- Small gear of a servo's first compound gear: it is fixed in a wheel and drives the next one.
- Runs on a fixed steel pin of 1.44 mm at about 4,150 rpm, in grease.
- Heights from the deck, on which it may rest:
  - its own wheel: 0.8 mm thick, 0.3 to 1.1 mm, round hole 2.9 mm, tempered steel
  - driven wheel: 41 teeth, module 0.3, 20°, shift -0.5, centres 7.5 mm, 1.5 to 2.9 mm
  - a loose shim above, from 3.15 mm
  - the pin: 1.44 mm up to 2.9 mm, then thickening in a curve to 1.99 mm at 3.6 mm
- Ratio to the driven wheel: 41:9.
- Tooth force at stall: 22 N. The joint with its own wheel carries 29 mN m.
- Yearly need: 3,000.

Nine teeth in module 0.3 leave little metal round a pin. A shift of +0.5 module avoids undercut and lifts the root circle to 2.25 mm. With a 1.5 mm bore the rim is then 0.375 mm thick. The bore is too small for us to grind after hardening, so it keeps 0.06 mm of play on the pin.

At 22 N the flanks see about 1,250 MPa, hence case-hardened 16MnCr5.

The joint needs no key. The hobbed teeth run the whole length, and over the lower 1.1 mm they are ground down to stubs of 2.94 mm. Pressed into the softer 2.9 mm hole, they bite like a knurl. The full teeth form a shoulder that stops on the wheel.

The stub is 0.3 mm longer than the wheel is thick. That end rests on the deck, keeps the wheel clear of it, and holds the 0.3 mm lead-in, so the lead-in takes no grip from the wheel. The teeth above are 2 mm long and cover the driven wheel's 1.4 mm.

The part in build123d (millimetres):

```python
"""Pinion 1."""

from math import acos, cos, pi, radians, sin, tan
from build123d import *

STAGE_2 = (0.3, 9, 41, 0.03)
SHIFT, ADDENDUM = 0.5, 0.9  # in modules; the shift is plus on pinions and minus on wheels
PINION_THINNING = 0.008  # taken off each tooth's thickness, for backlash
PRESSURE_ANGLE = 20
LEAD_IN, SMALL_LEAD_IN, EDGE = 0.3, 0.2, 0.1
GEAR_1_BORE = 1.5
STUB_GRIP = 0.04
WHEEL_1_HOLE = 2.9
PINION_1_STUB = 1.1
PINION_1_FACE = 2


def tip_d(module, teeth, shift):
    return module * (teeth + 2 * (ADDENDUM + shift))


def tooth_gaps(module, teeth, shift, backlash):
    """The gaps of an involute gear that has a tooth on +X."""
    pitch_r, alpha = module * teeth / 2, radians(PRESSURE_ANGLE)
    base_r, root_r, outer_r = pitch_r * cos(alpha), pitch_r + module * (shift - 1.25), pitch_r + module * (shift + ADDENDUM + 0.03)
    half_tooth = (module * (pi / 2 + 2 * shift * tan(alpha)) - backlash) / (2 * pitch_r) + tan(alpha) - alpha

    def flank(r, side):
        roll = acos(min(base_r / r, 1))
        a = pi / teeth + side * (pi / teeth - half_tooth + tan(roll) - roll)
        return (r * cos(a), r * sin(a))

    start = max(root_r, base_r)
    radii = [start + (outer_r - start) * (k / 4) ** 1.5 for k in range(5)]
    with BuildSketch() as gap:
        with BuildLine():
            for side in (-1, 1):
                Spline(*[flank(r, side) for r in radii])
                if root_r < base_r:
                    Line(flank(root_r, side), flank(base_r, side))
            RadiusArc(flank(root_r, 1), flank(root_r, -1), root_r)
            RadiusArc(flank(outer_r, 1), flank(outer_r, -1), outer_r)
        make_face()
    with BuildSketch() as gaps:
        with PolarLocations(0, teeth):
            add(gap.sketch)
    return gaps.sketch


def half_section(points):
    """A profile of (radius, height) points, to be revolved about Z."""
    with BuildSketch(Plane.XZ) as section:
        with BuildLine():
            Polyline(*points, close=True)
        make_face()
    return section.sketch


def pinion(stage, face, stub, stub_d, core):
    """A pinion that stands on its stub end; core is its section inside the teeth, from the top down."""
    module, teeth = stage[:2]
    tip, grip = tip_d(module, teeth, SHIFT) / 2, stub_d / 2
    with BuildPart() as gear:
        revolve(half_section([(grip - LEAD_IN, 0), (grip, LEAD_IN), (grip, stub), (tip, stub), (tip, stub + face - EDGE), (tip - EDGE, stub + face), *core]), Axis.Z)
        extrude(tooth_gaps(module, teeth, SHIFT, PINION_THINNING), stub + face, mode=Mode.SUBTRACT)
    return gear.part


bore, top = GEAR_1_BORE / 2, PINION_1_STUB + PINION_1_FACE

result = pinion(STAGE_2, PINION_1_FACE, PINION_1_STUB, WHEEL_1_HOLE + STUB_GRIP, [(bore + SMALL_LEAD_IN, top), (bore, top - SMALL_LEAD_IN), (bore, 0)])
```
